- Each of two crossed shafts in a robot's wrist carries one gear of a mitre pair.
- Datum: the point where the axes cross; distances run outward along the shaft.
- Mitre gear: 8 mm bore from 10 to 24 mm, with an M4 set screw at 19 mm.
- Two 608 bearings (8 mm bore) at 24 to 31 and 43 to 50 mm, with a sleeve between their inner rings.
- Seal for a 12 mm shaft, from 52.5 to 59.5 mm.
- Outer end: a pulley on one shaft, a reducer's input on the other. Both have an 8 mm bore from 75 to 81 mm, with a flat 3.5 mm from the axis, and are held by an M4 end screw.
- Load: 1.3 N m, reversing, up to 3,000 rpm; 120 N on the teeth, 10.7 mm out. On the pulley's shaft the belt also pulls sideways, with up to 100 N including its tension, 76.5 mm out.
- 400 a year.

Pulley and reducer ask for the same seat at the same distance, so one spindle serves both shafts.

The gear overhangs the first bearing's middle by 27.5 − 10.7 = 16.8 mm. At 120 N that bends the 8 mm shaft with 2 N m, or 40 MPa. The belt bends its shaft more: 100 N at 76.5 − 46.5 = 30 mm from the second bearing's middle make 3 N m, or 60 MPa. C45 carries both with ease.

A 12 mm collar runs from 50 to 75 mm. The seal runs on it, and both ends are shoulders. An M4 screw in the inner end draws gear, bearing rings and sleeve against one shoulder. The outer screw clamps pulley or reducer input against the other. The shaft stops 1 mm short of the gear's inner face and 0.5 mm short at the outer end, so the screws always clamp the parts.

It is turned from bar on a centre. A flat at each end, 0.5 mm deep, takes the set screw and the outer bore. The seal's land is hardened, and all seats are ground. The seal goes on from the outer end. A 0.3 mm chamfer there would start at 11.4 mm and could cut the lip, which for a 12 mm shaft wants a lead-in from about 10 mm. So the collar's last 3 mm taper from 12 to 10 mm, at 18° to the axis, with polished edges, and the seal needs no fitting sleeve. That leaves a shoulder 1 mm wide, or 28 mm², for pulley or reducer input. The outer screw is tightened to 3 N m and presses on it with about 4 kN, or 140 MPa; a pulley of aluminium 6061-T6 yields at 240 MPa.

The part in CadQuery (millimetres):

```python
"""Mitre spindle."""

import math
import cadquery as cq

LEAD = 0.3  # chamfers, all on this spindle but the seal's lead-in
POINT = 140  # drills
PITCH = {4: 0.7}

WAVE_FLANGE = 7
WAVE_INPUT = 12
MITRE_FRONT = 10
MITRE_BACK = 24
NOSE_L = 80
CARTRIDGE_LIP = 50
SPINDLE_D = 8
SPINDLE_FLAT = 3.5
PULLEY_END = 81
SHOULDER_D = 12
SPINDLE_SHOULDER, SHAFT_END, END_PLAY = NOSE_L + WAVE_FLANGE - WAVE_INPUT, PULLEY_END - 0.5, 0.01
SEAL_CONE_D, SEAL_CONE = 10, 3  # small end and length of the cone that leads the seal's lip onto the collar; its edges are polished
SPINDLE_START = MITRE_FRONT + 1
SPINDLE_FLATS = [(SPINDLE_START, MITRE_BACK - 1), (SPINDLE_SHOULDER, SHAFT_END)]


def tapped_hole(d, depth):
    """A tapped hole's thread, tap drill and drill point, from the origin up."""
    drill_r = (d - PITCH[d]) / 2
    deep = depth + 2.5 * PITCH[d]
    tip = drill_r / math.tan(math.radians(POINT / 2))
    return (
        cq.Workplane("XZ")
        .polyline([(0, 0), (d / 2, 0), (d / 2, depth), (drill_r, depth), (drill_r, deep), (0, deep + tip)])
        .close()
        .revolve(360, (0, 0, 0), (0, 1, 0))
    )


gear_r = SPINDLE_D / 2  # carries a mitre gear
collar_r = SHOULDER_D / 2
end_r = (SPINDLE_D - END_PLAY) / 2

spindle = (
    cq.Workplane("XZ")
    .polyline([
        (0, SPINDLE_START),
        (gear_r - LEAD, SPINDLE_START),
        (gear_r, SPINDLE_START + LEAD),
        (gear_r, CARTRIDGE_LIP),
        (collar_r - LEAD, CARTRIDGE_LIP),
        (collar_r, CARTRIDGE_LIP + LEAD),
        (collar_r, SPINDLE_SHOULDER - SEAL_CONE),
        (SEAL_CONE_D / 2, SPINDLE_SHOULDER),
        (end_r, SPINDLE_SHOULDER),
        (end_r, SHAFT_END - LEAD),
        (end_r - LEAD, SHAFT_END),
        (0, SHAFT_END),
    ])
    .close()
    .revolve(360, (0, 0, 0), (0, 1, 0))
)

for start, end in SPINDLE_FLATS:
    spindle = spindle.cut(
        cq.Workplane("XY", origin=(SPINDLE_FLAT, -SPINDLE_D, start))
        .box(SPINDLE_D - SPINDLE_FLAT, 2 * SPINDLE_D, end - start, centered=False)
    )

# the first screw draws gear, inner rings and spacer against the collar
spindle = spindle.cut(tapped_hole(4, 8).translate((0, 0, SPINDLE_START)))
spindle = spindle.cut(tapped_hole(4, 9).rotate((0, 0, 0), (1, 0, 0), 180).translate((0, 0, SHAFT_END)))

result = spindle
```
